- Sits under the head of the largest bolt on a camera head's arm, and shrouds that head so that leads and sleeves don't catch on it.
- The arm's flat outer face is the datum. It is aluminium, with a 13.5 mm hole.
- The bolt is a stainless M12 x 100 cap screw, head 18 mm across and 12 mm high, tightened to 25 kN with a 10 mm hexagon key.
- Its thread starts 76 mm below the face and is 24 mm deep; at least 18 mm must stay engaged.
- Outdoors, in plain view.
- 20 a year, one on each head.

Directly on the arm, the bolt's head would press on 111 mm², and 25 kN would give 225 MPa on aluminium. So the cup also works as a washer. Its floor is 3 mm thick and spreads the load to a ring about 24 mm across, which brings it down to about 81 MPa. That costs 3 mm of bolt and leaves 21 mm in the thread.

The wall rises to 14 mm round a 20 mm recess, 1 mm clear of the head all round. The head stands 1 mm out of it, so the key goes straight in. The outside is 27 mm, with a 1.5 mm chamfer on the rim where a lead may slide over.

Stainless steel 303 suits the bolt and the weather and turns easily. The piece is turned complete from bar.

The part in build123d (millimetres):

```python
"""Bolt cup. The round fitting on the arm: it shrouds the head of the main bolt."""

import math
from build123d import *

CLEARANCE = {3: 3.4, 4: 4.5, 5: 5.5, 6: 6.6, 8: 9, 12: 13.5}
LEAD_IN = 0.5  # chamfer at the mouth of the recess


def outline(corners):
    """A flat figure through corners (x, y), or (x, y, radius) where one is rounded."""
    with BuildSketch() as figure:
        Polygon(*[c[:2] for c in corners], align=None)
        for x, y, radius in (c for c in corners if len(c) == 3):
            fillet(figure.vertices().sort_by_distance((x, y, 0))[0], radius)
    return figure.sketch


def chamfered(profile):
    """The points of a turned profile whose corners are (radius, z), or (radius, z, chamfer)."""
    points = []
    for before, corner, after in zip(profile[-1:] + profile[:-1], profile, profile[1:] + profile[:1]):
        for other in (before, after) if len(corner) == 3 else (None,):
            share = corner[2] / math.dist(corner[:2], other[:2]) if other else 0
            points.append(tuple(c + (o - c) * share for c, o in zip(corner[:2], other or corner)))
    return points


def section(profile):
    """A turned profile as the sketch that is revolved about Z."""
    return Plane.XZ * outline(chamfered(profile))


ARM_CUP = (27, 14, 3)
BOLT_CUP_PROFILE = [(CLEARANCE[12] / 2, 0), (ARM_CUP[0] / 2, 0), (ARM_CUP[0] / 2, ARM_CUP[1], 1.5), (10, ARM_CUP[1], LEAD_IN), (10, ARM_CUP[2]), (CLEARANCE[12] / 2, ARM_CUP[2])]

with BuildPart() as cup:
    revolve(section(BOLT_CUP_PROFILE), Axis.Z)

result = cup.part
```
